At the top of each side wall in an air shower, a fixed panel closes the rebate and frames a service opening; one design must serve both walls, 600 a year. The rebate is 760 mm wide and 16 deep, between the next panel's edge 1578 mm above the chamber's floor and the ceiling at 1938, with a 3 mm foam tape on its bottom to be squeezed to 2; measured from its middle and the floor, M5 screws with 11.8 mm flanges sit at ±361 mm, 1643 and 1873 up, in 14 mm spacers that stand 14.8 mm off the rebate's bottom, and a 600 x 250 mm cover plate is centred 1773 up, with M4 screws at 0 and ±288 mm, 113 above and below its middle. On one wall that plate carries a stop button in a well up to 84 mm across, 85 mm to the right and 1700 up, pushed with some 40 N; all is wiped with 70% isopropanol.

The opening should be as large as the cover plate allows, because it is there for service. At 552 x 202 mm it leaves the plate a 24 mm lap all round, with the M4 screws in the lap's middle. Their 5.4 mm holes take clinch nuts, so the plate can be screwed on from the chamber.

The stop button's well hangs lower than the opening. A 90 mm round cut-out, which breaks into the lower edge, clears it by 3 mm. On the other wall the same cut-out does no harm: the cover plate reaches 7 mm below it. That keeps one panel for both sides.

The panel is laser-cut from 1.2 mm stainless 304, which stands the isopropanol, and folded back on four sides. It measures 756 x 356 mm, for 2 mm of gap at every edge, and its 14 mm sides squeeze the foam to 2 mm once its sheet lies on the spacers. The M5 screws float by 1.5 mm in 8 mm holes, under flanges that still cover them.

CAD program (OpenSCAD, mm):

```openscad
// Header panel. Its origin is the middle of its face; seen from the chamber, x runs to the right, y up and z toward the viewer.
// SEAMS and the heights named _Z are from the ground, which lies FLOOR_Z below the chamber's floor.

$fn = 96;

HEIGHT = 2100;
SHEET = 1.2;
CORNER_GAP = 0.2;  // between the sides of a folded pan
CUTOUT_R = 10;
ROOF_H = 115;
FLOOR_Z = 47;
ROOF_Z = HEIGHT - ROOF_H;
CLINCH_HOLE = 5.4;
OPENING_Y = 380;
REBATE = 16;
SEAMS = [1626, ROOF_Z - 1];
PANEL_GAP = 2;
PANEL_W = 2 * (OPENING_Y - PANEL_GAP);
PANEL_SCREW_Y = 361;
PANEL_HOLE = 8;  // each screw floats 1.5 all round
PANEL_SCREW_Z = [1690, 1920];
FOAM_T = 3;
FOAM_SQUEEZE = 1 / 3;
COVER_W = 600;
COVER_H = 250;
COVER_Z = 1820;
COVER_LAP = 24;
STOP_AT = [85, FLOOR_Z + 1700 - COVER_Z];  // stop button, from the cover plate's middle; within the reach of ISO 13850
WELL_ROOM_R = 45;

PANEL_Z = (SEAMS[0] + SEAMS[1]) / 2;
COVER = [0, COVER_Z - PANEL_Z];
eps = 0.1;

module pierce(d, reach = 5) {
    cylinder(d = d, h = 2 * reach, center = true);
}

module trough(width, depth, r) {
    hull() {
        for (side = [-1, 1])
            translate([side * (width / 2 - r), r]) circle(r);
        translate([-width / 2, r]) square([width, depth - r]);
    }
}

// Section of a folded sheet, with an inside bend radius of t
module channel(width, depth, t = SHEET) {
    difference() {
        trough(width, depth, 2 * t);
        translate([0, t]) trough(width - 2 * t, depth, t);
    }
}

// A pan folded up on four sides, with relieved corners
module pan(length, width, depth, t = SHEET) {
    relief = 2 * t + 0.5;
    side_x = length - 2 * (t + CORNER_GAP);
    side_y = width - 2 * (t + CORNER_GAP);

    rotate([90, 0, 90])
        linear_extrude(length - 4 * t, center = true) channel(width, depth, t);
    rotate([90, 0, 0])
        linear_extrude(width - 4 * t, center = true) channel(length, depth, t);

    // the sides run on to close the corners
    for (y = [-width / 2, width / 2 - t])
        translate([-side_x / 2, y, relief]) cube([side_x, t, depth - relief]);
    for (x = [-length / 2, length / 2 - t])
        translate([x, -side_y / 2, relief]) cube([t, side_y, depth - relief]);
}

module panel() {
    depth = REBATE - FOAM_T * (1 - FOAM_SQUEEZE);
    difference() {
        rotate([180, 0, 0])
            pan(PANEL_W, SEAMS[1] - SEAMS[0] - PANEL_GAP, depth);
        for (y = [-PANEL_SCREW_Y, PANEL_SCREW_Y], z = PANEL_SCREW_Z)
            translate([y, z - PANEL_Z]) pierce(PANEL_HOLE);
    }
}

difference() {
    panel();
    translate(COVER) {
        translate([0, 0, -SHEET - eps])
            linear_extrude(SHEET + 2 * eps)
                offset(r = CUTOUT_R)
                    square([COVER_W - 2 * COVER_LAP - 2 * CUTOUT_R,
                            COVER_H - 2 * COVER_LAP - 2 * CUTOUT_R], center = true);
        translate(STOP_AT) pierce(2 * WELL_ROOM_R);
        for (i = [-1, 0, 1], j = [-1, 1])
            translate([i * (COVER_W - COVER_LAP) / 2, j * (COVER_H - COVER_LAP) / 2])
                pierce(CLINCH_HOLE);
    }
}
```
